Design the top fitting of a removable fuse holder. It closes round the end of an insulating tube, seats the fuse link, and gives the line worker's hookstick a hold.

Datum: the tube's top end on its axis, z up, x away from the pole. The tube is 25.4 mm outside. It is bonded in, and two 3 mm spring pins cross at z = −27, 13.2 mm each side of the axis, in a groove round the tube. The link drops in from above: sheath 10 mm, button 19 mm across. A screwed cap, M22 x 1.5 inside, clamps the button at z = 23 and reaches down to z = 13. The tube's bore is 13 mm.

On the pole side, a fixed steel foot stands 18.5 mm from the axis between z = −18 and −13. The hookstick has a 13 mm prong and pulls down with up to 200 N. Outdoors, 100,000 a year.

Socket, threaded neck and pulling ring belong in one piece, since a joint between them would carry every pull. It is a gravity die casting in brass: no coating is needed outdoors, and the thread cuts cleanly.

The barrel is 33 mm across, which clears the steel foot by 2 mm and leaves a 3.75 mm wall round the 25.5 mm socket. The socket is 36 mm deep for the adhesive. Bosses carry the pins past the tube, and their holes are drilled in solid metal before the socket is bored.

The neck has a 13 mm bore and a flat top, so the button rests on a rim 3 mm wide. A relief groove below the thread leaves a 3.3 mm wall.

The ring is 34 mm inside, easy to hit with a 13 mm prong, and stands 57 mm out. A web 4 mm thick and about 35 mm deep carries it: 200 N × 40.5 mm gives about 10 MPa at the barrel.

The model, in build123d:

```python
"""Upper ferrule."""

from build123d import *

DRAFT = 2
TUBE_L = 250
BORES = ((13, TUBE_L), (14.5, 120), (16, 60))  # the tube's bores: diameter, height of the top above the tube's lower end; the neck takes the first
FERRULE_D, SEAT_D, SOCKET_L, SHOULDER, NECK_TOP = 33, 25.5, 36, 5, 23
THREAD_D = 22
RELIEF_D = 19.6
RELIEF_L = 3
RING_AT, RING_D, RING_T, RING_W = (57, -42), 48, 7, 9
WEB = [(14, 0), (14, -35), (33, -35, 8), (36, -46), (43, -28)]
WEB_FLANGE = [(12, 3, 1.5), (12, -0.5, 1.5), (41, -29, 1.5), (45.5, -26.5, 1.5), (18, 3, 3)]
PIN_D = 3
PIN_X = 13.2
UPPER_PIN_Z = -27
UPPER_PIN_L = 26


def outline(*corners):
    with BuildSketch() as sketch:
        Polygon(*[c[:2] for c in corners])
        for x, y, radius in (c for c in corners if len(c) > 2):
            fillet(sketch.vertices().sort_by_distance((x, y, 0))[0], radius)
    return sketch.sketch


def drafted(sketch, width, angle=DRAFT, edge=0):
    """A side view, cast to its width with draft both ways from the parting at y = 0."""
    with BuildPart() as part:
        extrude(sketch, width / 2, dir=(0, 0, 1))
        draft(part.faces() - part.faces().filter_by(Plane.XY), Plane.XY, angle)
        if edge:
            fillet(part.edges().group_by(Axis.Z)[-1], edge)
        mirror(about=Plane.XY)
    return Plane.XZ * part.part


def rod(diameter, start, end, plane=Plane.XY, at=(0, 0)):
    """A cylinder square to a plane, between two heights."""
    return plane * Pos(*at) * Solid.make_cylinder(diameter / 2, end - start, Plane.XY.offset(start))


def barrel(low, high, edge):
    """A ferrule's round body; its ends are coned for draft."""
    r = FERRULE_D / 2
    with BuildPart() as part:
        with BuildSketch(Plane.XZ):
            add(outline((0, low - 2), (r, low, 0.8), (r, high, edge), (0, high + 2)))
        revolve(axis=Axis.Z)
    return part.part


def upper_ferrule_body():
    x, z = RING_AT
    with BuildSketch() as pin_boss:
        with Locations((0, UPPER_PIN_Z)):
            SlotCenterToCenter(2 * PIN_X, 10)
    with BuildPart() as part:
        add(barrel(-SOCKET_L, SHOULDER - 0.6, 3))
        add(drafted(pin_boss.sketch, UPPER_PIN_L, edge=1))
        fillet(part.edges(Select.NEW), 0.8)
        add(drafted(outline(*WEB), 4, 3))
        add(drafted(outline(*WEB_FLANGE), 8, 3, edge=1))
        with BuildSketch(Plane.XY.offset(z)):
            with Locations((x + (RING_D - RING_T) / 2, 0)):
                Ellipse(RING_T / 2, RING_W / 2)
        revolve(axis=Axis((x, 0, z), (0, 1, 0)))
        fillet(part.edges(Select.NEW), 1)
    return part.part


relief, crest = RELIEF_D / 2, THREAD_D / 2
with BuildPart() as part:
    add(upper_ferrule_body())
    split(bisect_by=Plane.XY.offset(SHOULDER), keep=Keep.BOTTOM)
    with BuildSketch(Plane.XZ):
        Polygon((0, SHOULDER), (relief, SHOULDER), (relief, SHOULDER + RELIEF_L), (crest, SHOULDER + RELIEF_L),
                (crest, NECK_TOP - 1), (crest - 1, NECK_TOP), (0, NECK_TOP))
    revolve(axis=Axis.Z)
    Hole(BORES[0][0] / 2)
    add(rod(SEAT_D, -SOCKET_L - 3, 0), mode=Mode.SUBTRACT)
    with Locations(Plane.XZ), Locations((-PIN_X, UPPER_PIN_Z), (PIN_X, UPPER_PIN_Z)):
        Hole(PIN_D / 2)

result = part.part
```
